A plate-handling robot travels on two rails along a bench machine. Its carriage joins the rails to a vertical lift. Origin: midway between the rails, on top of their blocks; x along the travel.
- Blocks: at y ±39, 32 mm wide, M3 threads 4 mm deep on a 25 mm square. The deck is 16 mm below.
- Two 10 mm guide rods, 230 mm long, stand at x ±47, y 0, and must be parallel.
- Lift motor: NEMA 17, 34 mm long, screw upward at x -18, y 0. The robot head comes down to z 33.
- A drive bracket hangs below on M3 screws at x ±7, y 58.
- Cables come over the rear rail, 6 mm below the blocks' top, at x 36, and rise at x 25, y 0.
- M8 sensor: x 12, y 10.
- Room, with side and front covers: x ±66, y -58 to 68.
- Loads: 40 N lifted centrally; 2.5 N held 226 mm out.
- 60 a year.

The rods hold the robot head upright, so their bores decide the part. It is one block of 6061-T6, 127 x 118.5 x 28 mm, milled and anodised. The bores are reamed to 10.03 mm through the full 28 mm, which gives the glued rods a long seat. The bores alone don't keep them parallel: 0.03 mm of play in 28 mm lets each rod lean 0.25 mm over its 230 mm, so the two can be 0.5 mm out at the top. A jig must hold both rods square to the underside while the glue sets.

The motor is sunk 22 mm into the underside, under a 6 mm web. It hangs between the rail blocks, 4 mm above the deck, and takes no height from the lift.

Screws to the rail blocks are counterbored until 7 mm of metal remains, so a 10 mm screw reaches 3 mm into a 4 mm thread. The drive bracket's two screws are sunk in the same way.

A groove 11 mm wide and 6 mm deep in the underside doubles the gap over the rear rail to 12 mm for the cables. They rise through a 12 mm hole. Threads in the sides and front take covers.

CAD program (CadQuery, mm):

```python
"""Carriage, drawn in the machine's coordinates: the brief's origin lies at (0, -68, 39)."""

import cadquery as cq

DECK = 23
RAIL_Y = (-107, -29)
BLOCK_H = 16
BLOCK_HOLES = 25
NEMA17_HOLES = 31
TONGUE_Y = -10
PLATE_Y = -63
SKIRT_X = 66
CARRIAGE_Z, CARRIAGE_TOP, CARRIAGE_Y, CARRIAGE_WALL = DECK + BLOCK_H, 67, (-124, -5.5), 2.5
FASCIA_SCREW = (59, 51)
SKIRT_SCREW = (-50, 45)
ROD_X = 47
LIFT_Y = -5
ROD_D = 10
LEAD_X = -18
LIFT_MOTOR_Z = 61
HOME_SENSOR, CABLE_WAY_X, CABLE_GROOVE_X = (12, PLATE_Y + 5), 25, 36
COARSE = {2: 0.4, 2.5: 0.45, 3: 0.5, 4: 0.7, 5: 0.8, 6: 1}
CLEAR = {2.5: 2.9, 3: 3.4, 4: 4.5, 5: 5.5, 6: 6.6}
CAP = {2: 3.8, 2.5: 4.5, 3: 5.5, 4: 7, 5: 8.5, 6: 10}


def grid(dx, dy, x=0, y=0):
    return [(x + i * dx / 2, y + j * dy / 2) for i in (-1, 1) for j in (-1, 1)]


def box(x0, x1, y0, y1, low, high):
    return cq.Workplane("XY", origin=(x0, y0, low)).box(x1 - x0, y1 - y0, high - low, centered=False)


def tap(seat, d, depth):
    """A blind thread over its deeper core hole."""
    thread = seat.circle(d / 2).extrude(-depth)
    core = seat.circle((d - COARSE[d]) / 2).extrude(-(depth + 3 * COARSE[d]))
    return thread.union(core)


BLOCK_SEATS = [p for rail in RAIL_Y for p in grid(BLOCK_HOLES, BLOCK_HOLES, 0, rail)]
TONGUE_SEATS = [(x, TONGUE_Y) for x in (-7, 7)]

x, y = SKIRT_X - CARRIAGE_WALL, PLATE_Y + LIFT_Y

motor_pocket = (
    box(LEAD_X - 21.6, LEAD_X + 21.6, y - 21.6, y + 21.6, CARRIAGE_Z, LIFT_MOTOR_Z)
    .edges("|Z").fillet(5.2)
)
# takes the cables over the rear rail
cable_groove = (
    box(CABLE_GROOVE_X - 5.5, CABLE_GROOVE_X + 5.5, y + 12, 5, CARRIAGE_Z, CARRIAGE_Z + 6)
    .edges("|Z").fillet(5.2)
)

skirt_tap = tap(cq.Workplane("YZ", origin=(x, 0, 0)).moveTo(*SKIRT_SCREW), 3, 8)
fascia_tap = tap(cq.Workplane("XZ", origin=(0, CARRIAGE_Y[0], 0)).moveTo(*FASCIA_SCREW), 3, 8)

carriage = (
    cq.Workplane("XY", origin=(0, 0, CARRIAGE_Z))
    .moveTo(0, sum(CARRIAGE_Y) / 2)
    .rect(2 * x, CARRIAGE_Y[1] - CARRIAGE_Y[0])
    .extrude(CARRIAGE_TOP - CARRIAGE_Z)
    .cut(motor_pocket)
    .cut(cable_groove)
    .faces(">Z").workplane()
    .pushPoints([(LEAD_X, y)]).hole(22.1)  # NEMA 17 register
    .pushPoints(grid(NEMA17_HOLES, NEMA17_HOLES, LEAD_X, y)).hole(CLEAR[3])
    .pushPoints([(ROD_X, y), (-ROD_X, y)]).hole(ROD_D + 0.03)
    .pushPoints(BLOCK_SEATS + TONGUE_SEATS)
    .cboreHole(CLEAR[3], CAP[3] + 1, CARRIAGE_TOP - CARRIAGE_Z - 7)
    .pushPoints([(CABLE_WAY_X, y)]).hole(12)
    .pushPoints([HOME_SENSOR]).hole(8)  # M8 x 1
)
for screw in (skirt_tap, fascia_tap):
    carriage = carriage.cut(screw).cut(screw.mirror("YZ"))

result = carriage
```
